- Outer left wing of a 6 kg survey drone that cruises at 16 m/s; it comes off for transport.
- Datum: x outboard from the aircraft's centre line, y aft of the nose, z above the ground.
- Root: a rib's outer face at x 372. The rib's section there runs from y 305 to 579 and is 37 mm thick. Two tabs of the rib lie in the wing's top, sunk 1.3 mm: one at y 465 to 485 that reaches x 392, and one at y 526 to 530 that reaches x 386.
- Spar: carbon tube along y 410, z 145, that starts at x 219 inside the aircraft's centre spar; 17.9 mm across to x 580, then tapering to 14 mm at x 600, and ending at x 770.
- Aileron: hinge at y 538, z 137.6, from x 374 to 774, with a nose of 6.2 mm radius and ±20° of travel. Its end bearing fills x 776 to 779. A fork holds its middle, at x 574; the fork's tongue is 16 mm wide and 2.4 mm thick, lies at z 137.6 and reaches forward to y 520.5.
- Servo unit: x 384.5 to 415, y 442.5 to 489.5, up to z 140.8, fitted from below. Its lead comes from the root at y 475, z 138, by a plug 10 mm wide and 5 mm high that reaches x 376.3.
- Catch: 8 mm square, x 378 to 386, y 367 to 386, z 158 to 166, fitted from above. It holds a stud, 6 mm across, that comes from the root along y 392.5, z 160.3 and ends at x 389. A roof on the rib covers the stud and reaches x 390.3.
- Lift: 65 N at worst. Tip within x 1,100.
- 2,000 a year, outdoors.

The spar carries the bending as far as x 770. Up to there the foam has to hold its shape, pass the lift into the tube and take the twist to the rib, since the round tube can turn. Beyond, it carries the tip alone: about 20 N of the 65 N, 105 mm out, make 2.1 N m, or 0.17 MPa in a section 28 mm thick. Expanded polypropylene bead foam does that at 50 g/L, though with little to spare, as it starts to crush at about 0.2 MPa. It survives knocks. It is steamed round the spar in its tool, which grips the tube without a separate bond.

The wing runs to x 1,000. Its chord falls from 274 mm at the root to 184 mm at x 938, and its thickness from 37 to about 25 mm. The trailing edge is 3 mm thick, since bead foam doesn't fill a sharp one. The tip droops.

A slide from the root forms a tapered room ahead of the spar, to x 640, and the servo lead's way. The room leaves about 7 mm of foam toward the spar at the root.

The aileron's cove has 0.8 mm of air round its nose. Pockets take the servo from below and the catch from above.

The model, in build123d:

```python
"""Wing left."""

import math
from functools import cache
from build123d import *

CUT = Mode.SUBTRACT
GLUE = 0.1  # bond line
HALF_SPAN = 1000
CHORD_Z, INCIDENCE = 157.8, 0.0456
LEAD, TRAIL = (240, 0.175), (573, 0.016)
CREST, BELLY = (30.5, -0.0132), (14.6, -0.0087)
EDGE = 3  # blunt trailing edge of moulded foam
FILLET_LINE = (125, -0.155)
FILLET_W = 43
TIP_START = 938
TIP = [(955, 409, 588, 17.6, 6.6, 0.3), (964, 416, 588, 16.8, 6.3, 1.8), (971, 426, 588, 15.6, 5.8, 3.8), (978, 441, 588, 13.6, 5, 6.6),
       (984, 463, 588, 11, 4.2, 9.6), (991, 495, 588, 7.5, 3, 13.6), (996, 532, 588, 4, 2, 16.6), (HALF_SPAN, 572, 588, 1.5, 1.2, 18.5)]
MAIN_SPAR, MAIN_SPAR_D = (410, 145), 20  # (y, z)
SPAR_PLUG, SPAR_STEP, SPAR_END = 150, 600, 770  # outer spar: length in the centre spar, step and end
RIB_T = 3
RIB_TABS = [(465, 485, 20), (526, 530, 14)]  # tabs of the root rib that lie in the wing's top: front, back, length
WING_CORE = [(360, 329, 394, 137, 153.5), (640, 366, 391, 139.6, 149.5)]  # lightens the outer wing: x, y0, y1, z0, z1
STUD = (392.5, 160.3)  # (y, z) of the stud that the wing catch holds
WING_CATCH_X, WING_CATCH_Z = 382, 162
WING_PLUG = (475, 138)
BOOM_X = 354
SADDLE_HALF = 15
AILERON = dict(trail=TRAIL, trail_z=131.3, hinge=(538, 137.6), nose=6.2, root=374, cap=8, gap=4, tip=774, pin_from=369.2, link=80, servo_z=135.8, travel=20)
FLAP_GAP = 0.8
HORN_T = 2
END_GAP = 2
FORK_TONGUE = (16, 7, 17.5, 2.4)
SERVO_T = 10
SERVO_BAY = (4.5, 35, -15.5, 31.5)
CATCH_LENGTH = 19
CATCH_W = 8
SHORT_REACH = 5


def along(size, x):
    return size[0] + size[1] * x


def outline(points, z=0, r=0, way=1, on=Plane.XY):
    """A sketch through the points, its corners rounded, that lies at z and faces up or down."""
    face = Face(Wire.make_polygon([Vector(x, y, z) for x, y in points]))
    if r:
        face = face.fillet_2d(r, face.vertices())
    return on * (face if face.normal_at().Z * way > 0 else -face)


def patch(x0, x1, y0, y1, z=0, r=0, way=1, on=Plane.XY):
    x0, x1 = sorted((x0, x1))
    return outline([(x0, y0), (x1, y0), (x1, y1), (x0, y1)], z, r, way, on)


def grown(points, by):
    """The outline moved outward."""
    ring = list(zip(points, points[1:] + points[:1]))
    turn = math.copysign(1, sum(a[0] * b[1] - a[1] * b[0] for a, b in ring))
    normals = [Vector(b[1] - a[1], a[0] - b[0]).normalized() * turn for a, b in ring]
    moves = [(m + n) * (by / (1 + m.dot(n))) for m, n in zip(normals[-1:] + normals, normals)]
    return [(x + move.X, y + move.Y) for (x, y), move in zip(points, moves)]


def block(x0, x1, y0, y1, z0, z1):
    return Solid.make_box(abs(x1 - x0), abs(y1 - y0), abs(z1 - z0), Plane((min(x0, x1), min(y0, y1), min(z0, z1))))


def rod(a, b, d, tip=None):
    run = Vector(b) - Vector(a)
    start = Plane(a, z_dir=run)
    return Solid.make_cone(d / 2, tip / 2, run.length, start) if tip not in (None, d) else Solid.make_cylinder(d / 2, run.length, start)


def bores(d, z0, z1, spots=((0, 0),), on=Plane.XY, draft=0):
    return [on * rod((x, y, z0), (x, y, z1), d, d - 2 * abs(z1 - z0) * math.tan(math.radians(draft))) for x, y in spots]


def turned(points, on=Plane.XY):
    """A body of revolution about z through (radius, z)."""
    return on * Solid.revolve(Face(Wire.make_polygon([Vector(r, 0, z) for r, z in points])), 360, Axis.Z)


ACROSS = Plane.YZ  # sketches in (y, z), height along x
AFT = Plane((0, 0, 0), x_dir=(-1, 0, 0), z_dir=(0, 1, 0))  # sketches in (-x, z), height along y


def eased(rows, count, sized):
    """Rows at even steps, on curves that pass through the given ones and never overshoot them."""
    steps = [math.hypot(b[0] - a[0], max(abs(b[i] - a[i]) for i in sized)) for a, b in zip(rows, rows[1:])]
    rates = [[(v - u) / h for u, v in zip(a, b)] for a, b, h in zip(rows, rows[1:], steps)]
    slopes = [rates[0], *([2 * p * q / (p + q) if p * q > 0 else 0 for p, q in zip(a, b)] for a, b in zip(rates, rates[1:])), rates[-1]]
    out = []
    for i in range(count):
        s, k = i * sum(steps) / (count - 1), 0
        while k < len(steps) - 1 and s > steps[k]:
            s, k = s - steps[k], k + 1
        t, h = s / steps[k], steps[k]
        out.append([(1 + 2 * t) * (1 - t) ** 2 * a + t * (1 - t) ** 2 * h * p + t * t * (3 - 2 * t) * b + t * t * (t - 1) * h * q
                    for a, b, p, q in zip(rows[k], rows[k + 1], slopes[k], slopes[k + 1])])
    return out


def chord_z(y):
    return CHORD_Z - INCIDENCE * y


def foil(x, lead, trail, crest, belly, line, fade=2, edge=EDGE, nose=0, wall=0, last=1, fillet_rise=()):
    """An aerofoil across x about the chord line z = line(y). With a wall it is the room inside, which ends at the share last of the chord."""
    points, first = [], 1.3 * wall / (trail - lead)
    for k in range(-10, 11):
        s = first + (last - first) * (1 - math.cos(k * math.pi / 20))
        y = lead + s * (trail - lead) - nose * max(0, 1 - s / 0.45) ** 3
        power, size, way = (1, crest, 1) if k < 0 else (fade, belly, -1)
        peak = 1 / (1 + 2 * power)
        rise = size * math.sqrt(s / peak) * ((1 - s) / (1 - peak)) ** power + edge / 2 * s
        if wall:
            rise = (rise - wall) * math.sqrt(max(0, 1 - first / s))
        if k + 10 < len(fillet_rise):
            rise += fillet_rise[k + 10] * min(1, max(0, 1 - (x - along(FILLET_LINE, y)) / FILLET_W)) ** 2
        points.append(Vector(x, y, line(y) + way * rise))
    return Wire([Edge.make_spline(points, parameters=list(range(21))), Edge.make_line(points[-1], points[0])])


def wing_row(x):
    return x, along(LEAD, x), along(TRAIL, x), along(CREST, x), along(BELLY, x), 0


def wing_foil(x, like=None, more=0, **shape):
    _, lead, trail, crest, belly, _ = wing_row(like or x)
    return foil(x, lead - more, trail + 2 * more, crest + more, belly + more, chord_z, edge=EDGE + 2 * more, **shape)


def outer_wing_rows():
    return eased([wing_row(WING_ROOT), wing_row(SPAR_STEP), wing_row(TIP_START - 40), wing_row(TIP_START), *TIP], 56, (1,))


RIB_X = BOOM_X + SADDLE_HALF  # the root rib's inner face
WING_ROOT = RIB_X + RIB_T + GLUE


def wing_catch(side):
    return Pos(side * WING_CATCH_X, STUD[0] - 1.6 - SHORT_REACH, WING_CATCH_Z) * Rot(0, 0, -90)


def mid_span(flap):
    return (flap["root"] + flap["tip"]) / 2


def bay_end(flap):
    """The outer face of a flap's bearing."""
    return flap["tip"] + END_GAP + RIB_T


def horn_x(flap):
    return flap["root"] + flap["cap"] - HORN_T


def servo_at(flap):
    """The servo's output axis, in the plane of the horns."""
    y, z = flap["hinge"]
    return Vector(horn_x(flap), y - math.sqrt(flap["link"] ** 2 - (z - flap["servo_z"]) ** 2), flap["servo_z"])


def catch_pocket(place):
    return place * block(-GLUE, CATCH_LENGTH + GLUE, -CATCH_W / 2 - GLUE, CATCH_W / 2 + GLUE, -CATCH_W / 2 - GLUE, CATCH_W)


def plug_window(more, x0, x1):
    return block(x0, x1, WING_PLUG[0] - 5 - more, WING_PLUG[0] + 5 + more, WING_PLUG[1] - 2.5 - more, WING_PLUG[1] + 2.5 + more)


def cove(flap, x0):
    """The cut-out in which a flap's round nose turns."""
    (y, z), r, x1 = flap["hinge"], flap["nose"] + FLAP_GAP, bay_end(flap) + GLUE
    return bores(2 * r, x0, x1, [(y, z)], ACROSS)[0].fuse(block(x0, x1, y - 0.72 * r, y + 120, z - 14, z + 14))


def fork_pocket(flap):
    (y, z), x, (wide, _, deep, t) = flap["hinge"], mid_span(flap), FORK_TONGUE
    mouth = patch(-x - wide / 2 - 0.25, -x + wide / 2 + 0.25, z - t / 2 - 0.25, z + t / 2 + 0.25, y, way=-1, on=AFT)
    return Solid.extrude_taper(mouth, (0, -deep, 0), 0.55)


def servo_pocket(flap):
    x0, x1, y0, y1 = SERVO_BAY
    return [Pos(servo_at(flap)) * part for part in (block(x0 - GLUE, x1 + GLUE, y0 - GLUE, y1 + GLUE, -20, SERVO_T / 2 + GLUE), block(-2, x0, -7, 7, -20, SERVO_T / 2 + GLUE))]


OUTER_SPAR_D = MAIN_SPAR_D - 2.1
TIP_SPAR_D = 14
STUD_POCKET = (STUD[0] - 6.6, STUD[0] + 4.5, STUD[1] - 3.5)


def outer_spar(wall=0):
    return turned([(0, RIB_X - SPAR_PLUG), (OUTER_SPAR_D / 2 - wall, RIB_X - SPAR_PLUG), (OUTER_SPAR_D / 2 - wall, SPAR_STEP - 20), (TIP_SPAR_D / 2 - wall, SPAR_STEP),
                   (TIP_SPAR_D / 2 - wall, SPAR_END), (0, SPAR_END)], Plane((0, *MAIN_SPAR), z_dir=(1, 0, 0)))


def wing_root_cores():
    """What a slide forms from the root: the room ahead of the spar, and the way of the servo's lead."""
    return [Solid.make_loft([patch(*sides, x, 4, on=ACROSS).outer_wire() for x, *sides in WING_CORE], ruled=True), plug_window(0.7, WING_CORE[0][0], servo_at(AILERON).X + SERVO_BAY[0])]


def rib_tabs(bed=False):
    """The root rib's tabs, half sunk in the wing's top, or their beds in the foam."""
    section, tabs = wing_foil(WING_ROOT).edges()[0], []
    for y0, y1, length in RIB_TABS:
        z0, z1 = (max(spot.Z for spot in section.intersect(Plane((0, y, 0), z_dir=(0, 1, 0)))) for y in (y0, y1))
        corners = [(y0, z0 - 1.3), (y1, z1 - 1.3), (y1, z1 + 0.7), (y0, z0 + 0.7)]
        if bed:
            tabs.append(Solid.extrude(outline(grown([*corners[:2], (y1, z1 + 3), (y0, z0 + 3)], GLUE), RIB_X, on=ACROSS), (RIB_T + length + GLUE, 0, 0)))
        else:
            tabs.append(Solid.extrude_taper(outline(corners, RIB_X, on=ACROSS), (RIB_T + length, 0, 0), 0.55))
    return tabs


@cache
def make_wing_left():
    with BuildPart() as wing:
        add(Solid.make_loft([foil(x, lead, trail, crest, belly, lambda y: chord_z(y) - droop) for x, lead, trail, crest, belly, droop in outer_wing_rows()]))
        add([cove(AILERON, BOOM_X), fork_pocket(AILERON)], mode=CUT)
        add([outer_spar(), *wing_root_cores(), *rib_tabs(bed=True)], mode=CUT)
        add(servo_pocket(AILERON), mode=CUT)
        add([catch_pocket(wing_catch(1)), block(BOOM_X, WING_CATCH_X + 8.5, *STUD_POCKET, 180)], mode=CUT)
    return wing.part


result = make_wing_left()
```
